The upper half of a tube clamp holds a drone's rotor boom under the wing, and also carries a landing leg.

Datum: the boom's axis at the middle of the clamp; x outboard, y aft, z up.
- Boom: aluminium tube, 22 across with a 1 mm wall.
- The wing's flat seat is at z 14.5.
- Two M4 bolts pass up at x ±15, y 0, from the clamp's lower half into the wing.
- The leg, a 3 mm plate, lies against the inboard side at x −23. Its M3 screws are at y ±7, z 8.
- Loads: 215 N up from the boom when one rotor runs at full power; up to 500 N of pull on a leg screw in a landing with drift, by estimate.
- Crews change legs often, outdoors.
- 240 a year, two on each aircraft.

Repeated leg changes call for metal threads, and the tube needs a true round seat, so I mill this from 6061 bar. At 240 a year a casting tool would not pay.

The block is 40 wide and 24 long, and reaches from the boom to the wing's seat, with 3.5 mm of metal over the tube. Its lower face stops 0.2 above the boom's axis, so the clamp closes on the tube before the halves meet. The bolt holes are 4.5.

A 3 mm pad on the inboard side brings the metal out to the leg. Its two M3 holes have 7 mm of thread, and a screw through the leg uses 5 of them. At 500 N the thread's shear is about 15 MPa. They lie 7 mm either side of the clamp bolt, which keeps over 3 mm of metal between the holes. The part is tumbled and anodised for the weather.

CAD program (build123d, mm):

```python
"""Front saddle."""

from build123d import *

M4_CLEAR = 4.5
BOOM_Z = 129
BOOM_D = 22
SPLIT = 0.2
SADDLE_LENGTH = 24
CLAMP_WIDTH = 40
CLAMP_HEIGHT = 14.5
BOLT_X = 15
CAP_EAR = 6
CAP_CORNER = 4.5
SADDLE_TAP = 7
TAP_RUNOUT = 2
LEG_PAD = 3
LEG_SCREW_Y = 7
LEG_SCREW_Z = 137
ON_FLOOR = (Align.CENTER, Align.CENTER, Align.MIN)
ACROSS = Location(Plane.YZ)  # turns the leg's screw holes to run along x


def clamp_half(length, eared=False):
    """Half a tube clamp; the boom runs along y and the split face looks down."""
    with BuildPart() as part:
        with BuildSketch(Plane.XZ) as outline:
            Rectangle(CLAMP_WIDTH, CAP_EAR if eared else CLAMP_HEIGHT, align=(Align.CENTER, Align.MIN))
            if eared:
                Circle(CLAMP_HEIGHT)
            with Locations((0, SPLIT)):
                Rectangle(2 * CLAMP_WIDTH, CLAMP_WIDTH, align=(Align.CENTER, Align.MAX), mode=Mode.SUBTRACT)
            Circle(BOOM_D / 2, mode=Mode.SUBTRACT)
            if eared:
                fillet(outline.vertices().filter_by(lambda v: abs(v.X) < BOLT_X and abs(v.Y - CAP_EAR) < 0.1), CAP_CORNER)
        extrude(amount=length / 2, both=True)
        with GridLocations(2 * BOLT_X, 0, 2, 1):
            Hole(M4_CLEAR / 2)
    return part.part


with BuildPart() as part:
    add(clamp_half(SADDLE_LENGTH))
    with Locations((-CLAMP_WIDTH / 2, 0, SPLIT)):
        Box(LEG_PAD, SADDLE_LENGTH, CLAMP_HEIGHT - SPLIT, align=(Align.MAX, Align.CENTER, Align.MIN))
    with Locations([Pos(-CLAMP_WIDTH / 2 - LEG_PAD, y, LEG_SCREW_Z - BOOM_Z) * ACROSS for y in (-LEG_SCREW_Y, LEG_SCREW_Y)]):
        Cylinder(3 / 2, SADDLE_TAP, align=ON_FLOOR, mode=Mode.SUBTRACT)
        Cylinder(2.5 / 2, SADDLE_TAP + TAP_RUNOUT, align=ON_FLOOR, mode=Mode.SUBTRACT)

result = part.part
```
